The deck is the working floor of a film feeder, above its cabinet. Positions are from its centre in mm, x to the right and y rearward.

- Frame: rails surround an opening of ±675 by ±490, with a post outside each corner. Two 60 wide cross members lie at x ±275, level with the rails.
- Two size 15 guide rails, 1,120 long with M4 holes every 60, run along x at y −125 and 315. They carry a shuttle: 620 and 70 N.
- End stops: x ±579.5 on both rail lines.
- Screw pedestals: x −537.5, 27.5 and 92.5 at y 175; 1,080 N peak thrust.
- A lift hangs below (0, −100). Its two ball bushings (body 28, screw circle 38) are 65 before and behind that point, its four pillars at ±63 by ±65. Load 230 N.
- Gantry feet: x ±275, y 434.
- Valves and switches stand along the front; cables rise from below.
- A sensor stand is bracketed down at (0, −445). The shuttle's cable chain is anchored by M4 screws at x 268 and 284, y 500. An earth wire is screwed on from below at (360, 60), M6.
- Dry hall; 20 a year.

Shuttle, lift and gantry must agree with each other, so one plate carries all three. I use 6061 tooling plate, 1,406 × 1,036 × 15 mm, routed and then tapped. It is flat as bought and needs no tooling.

The corners are cut back to clear the posts by 3 mm, and by 2.2 mm at the rounded inside corner. Ten sunk M6 screws hold the plate to rails and cross members. The gantry feet stand directly over the cross members.

Between those members the clear span is 490 mm. One front guide block's 310 N and the lift's 230 N, both at the middle of a 200 mm wide strip, give F·L³/48EI = 0.34 mm, with the cross members taken as rigid.

The front rail is pushed against four 4 mm dowels, and the second rail follows it. The dowel holes are 12 mm deep with their drill points, so they stay blind. Pedestals are pinned too, on one round and one diamond pin each. The lift bushings sit in 28 mm fitted bores in the deck itself. Nine 32 mm holes take grommets for cables and tubes.

The model, in build123d:

```python
"""Deck."""

import math
from build123d import *

WIDTH = 1470
DEPTH = 1100
GRID = 30
POST = 60
DECK_T = 15
POST_X, POST_Y = (WIDTH - POST) / 2, (DEPTH - POST) / 2
BAY_X, BAY_Y = WIDTH / 2 - POST, DEPTH / 2 - POST
INNER_X, INNER_Y = POST_X - GRID / 2, POST_Y - GRID / 2  # the inner slots
CROSS_X = 275  # cross members under deck and floor
BRACKET_HOLE = 18
DECK_EARTH = (360, 60)
PANEL_SCREW_X = CROSS_X + GRID / 2
RAIL_PITCH = 60
RAIL_END = 20
SCREW_L = 540
DOWEL_D, DOWEL_L, DOWEL_PROUD, RAIL_W = 4, 12, 3, 15  # each master rail is pushed against a row of dowels, which its blocks pass over
NUT_D = 28
NUT_CIRCLE = 38
SUPPORT_FLANGE = 10
PEDESTAL_T = 15
PEDESTAL_HOLES = 84
PEDESTAL_PINS = 62
DIAMOND_RECESS_D = 7.5
DIAMOND_SUNK = 2
BUMPER_HEAD = 12
INLINE_MOTOR_Z = 90
MAGAZINE_PITCH, PICK_Y = 400, -100
SHUTTLE_X, SHUTTLE_RANGE = -MAGAZINE_PITCH / 2, (-25, MAGAZINE_PITCH + 25)
SHUTTLE_RAIL_L, SHUTTLE_RAIL_Y, SADDLE_X, SADDLE_L = 1120, (-125, 315), 300, 65  # the saddles meet the stops before the blocks do
SHUTTLE_RAIL_PINS = (-540, -180, 180, 540)
SHUTTLE_SCREW = (10, 175)  # the screw's shoulder; the whole drive stands on the deck, under the shuttle
STOP_T = 20
STOP_HOLES = 30
STOP_X = SHUTTLE_X + SHUTTLE_RANGE[1] + SADDLE_X + SADDLE_L / 2 + BUMPER_HEAD + STOP_T / 2
SENSOR_Y = -325
SENSOR_X = (-26, 86, 103)
SENSOR_HOLES = 28
CHAIN_Y = 500
CHAIN_X = 320
CHAIN_SCREWS = (36, 52)
STAND_Y = -445
MANIFOLD_AT, MANIFOLD_HOLES, DUMP_AT, DUMP_HOLES = (-92, -448), 70, (-168, -448), 46
GROMMET_D = 32
GROMMETS = {"valves": (-222, -448), "stand": (75, -445), "motor": (60, 233), "chain": (226, 455), "left post": (-185, 455), "right post": (185, 455), "roof": (645, 462),
            "left niche": (-645, -462), "right niche": (645, -462)}
LIFT_ROD_Y = 65
PILLAR_X = 63
TAIL_BLOCK_HOLES = 60
GANTRY_Y = 434
CLEAR = {3: 3.4, 4: 4.5, 5: 5.5, 6: 6.6, 8: 9}
COUNTERBORE = {3: 6.2, 4: 7.8, 5: 9.5, 6: 11, 8: 14}
SUNK = {d: d + 0.5 for d in CLEAR}
LEAD_IN = 0.5
WAY = {"+X": (1, 0, 0), "-X": (-1, 0, 0), "+Y": (0, 1, 0), "-Y": (0, -1, 0), "+Z": (0, 0, 1), "-Z": (0, 0, -1)}
BOTH, MIDDLE = (-1, 1), [(0, 0)]
HANGING = (Align.CENTER, Align.CENTER, Align.MAX)


def corners(a, b=None, about=MIDDLE):
    """The corners of an a x b rectangle about each point; two points if a or b is 0."""
    b = a if b is None else b
    return [(u + i, v + j) for u, v in about for i in sorted({-a / 2, a / 2}) for j in sorted({-b / 2, b / 2})]


def bolt_circle(d, about=MIDDLE):
    return corners(d / math.sqrt(2), about=about)


def rail_holes(length):
    return [length / 2 - u for u in range(RAIL_END, length, RAIL_PITCH)]


def facing(origin, z, x=None):
    """A place whose z and x point the named ways."""
    return Plane(origin, x_dir=WAY[x or ("+Y" if z[1] == "X" else "+X")], z_dir=WAY[z]).location


def spots(face, level, points):
    """Places on the face that looks the named way; the points give the other two coordinates in x, y, z order."""
    k = "XYZ".index(face[1])
    return [facing((*p[:k], level, *p[k:]), face) for p in points]


def prism(points, z0, z1, r=0, plane=Plane.XY, mode=Mode.ADD):
    """An outline with its corners rounded by r, extruded from z0 to z1 off the plane."""
    with BuildSketch(plane.offset(z0)) as outline:
        Polygon(*points, align=None)
        if r:
            fillet(outline.vertices(), r)
    extrude(outline.sketch, z1 - z0, dir=plane.z_dir, mode=mode)


def mirrored(half):
    """A whole outline from its right half."""
    return half + [(-u, v) for u, v in reversed(half)]


def drill(face, level, points, d, depth):
    with Locations(*spots(face, level, points)):
        Cylinder(d / 2, depth, align=HANGING, mode=Mode.SUBTRACT)


def counterbore(face, level, points, d, depth):
    """Clearance holes with room for the heads of ISO 4762 screws."""
    drill(face, level, points, CLEAR[d], depth)
    drill(face, level, points, COUNTERBORE[d], SUNK[d])


def seat(face, level, points, d, depth):
    """Fitted bores, H7, with a lead-in."""
    drill(face, level, points, d, depth)
    with Locations(*spots(face, level, points)):
        Cone(d / 2, d / 2 + LEAD_IN, LEAD_IN, align=HANGING, mode=Mode.SUBTRACT)


def dowel_hole(face, level, points, d, depth):
    """Blind reamed holes, with the drill 3 deeper."""
    seat(face, level, points, d, depth)
    drill(face, level, points, d - 0.1, depth + 3)


DECK_SCREWS = corners(2 * INNER_X, 600) + corners(800, 2 * INNER_Y) + corners(2 * PANEL_SCREW_X, 0)
STOPS = [(s * STOP_X, y) for y in SHUTTLE_RAIL_Y for s in BOTH]
PEDESTAL_Z = (-SCREW_L - PEDESTAL_T / 2, SUPPORT_FLANGE + PEDESTAL_T / 2, INLINE_MOTOR_Z - PEDESTAL_T / 2)
PEDESTALS = [(SHUTTLE_SCREW[0] + z, SHUTTLE_SCREW[1]) for z in PEDESTAL_Z]
PEDESTAL_SCREWS, PEDESTAL_DOWELS = corners(0, PEDESTAL_HOLES, PEDESTALS), corners(0, PEDESTAL_PINS, PEDESTALS)
ROUND_PINS, DIAMOND_PINS = PEDESTAL_DOWELS[::2], PEDESTAL_DOWELS[1::2]
SHUTTLE_RAIL_SCREWS = [(x, y) for x in rail_holes(SHUTTLE_RAIL_L) for y in SHUTTLE_RAIL_Y]
SHUTTLE_DATUM = [(x, SHUTTLE_RAIL_Y[0] + (RAIL_W + DOWEL_D) / 2) for x in SHUTTLE_RAIL_PINS]
RISER_SCREWS = corners(2 * CROSS_X, 2 * GRID, [(0, GANTRY_Y)])


def notched(x, y, x_in, y_in):
    """A rectangle of half sizes x, y whose corners are cut back to x_in, y_in."""
    return mirrored([(x_in, -y), (x_in, -y_in), (x, -y_in), (x, y_in), (x_in, y_in), (x_in, y)])


t, lift = DECK_T, [(0, PICK_Y)]
bushings = corners(0, 2 * LIFT_ROD_Y, lift)
with BuildPart() as deck:
    prism(notched(POST_X - 2, POST_Y - 2, BAY_X - 3, BAY_Y - 3), 0, t, 7)
    counterbore("+Z", t, DECK_SCREWS, 6, t)
    counterbore("+Z", t, corners(2 * PILLAR_X, 2 * LIFT_ROD_Y, lift), 8, t)
    seat("+Z", t, bushings, NUT_D, t)  # LMF16L ball bushings
    drill("+Z", t, GROMMETS.values(), GROMMET_D, t)
    dowel_hole("+Z", t, SHUTTLE_DATUM, DOWEL_D, DOWEL_L - DOWEL_PROUD)
    dowel_hole("+Z", t, ROUND_PINS, DOWEL_D, DOWEL_L / 2)
    drill("+Z", t, DIAMOND_PINS, DIAMOND_RECESS_D, DIAMOND_SUNK)
    dowel_hole("+Z", t - DIAMOND_SUNK, DIAMOND_PINS, DOWEL_D, DOWEL_L / 2)
    drill("+Z", t, corners(0, SENSOR_HOLES, [(x, SENSOR_Y) for x in SENSOR_X]), 3, t)
    drill("+Z", t, SHUTTLE_RAIL_SCREWS + [(CHAIN_X - x, CHAIN_Y) for x in CHAIN_SCREWS], 4, t)
    drill("+Z", t, bolt_circle(NUT_CIRCLE, bushings) + corners(MANIFOLD_HOLES, 0, [MANIFOLD_AT]) + corners(DUMP_HOLES, 0, [DUMP_AT]), 4, t)
    drill("+Z", t, corners(TAIL_BLOCK_HOLES, 0, lift) + corners(0, STOP_HOLES, STOPS), 5, t)
    drill("+Z", t, PEDESTAL_SCREWS + RISER_SCREWS + [DECK_EARTH] + corners(GRID + 2 * BRACKET_HOLE, 0, [(0, STAND_Y)]), 6, t)

result = deck.part
```
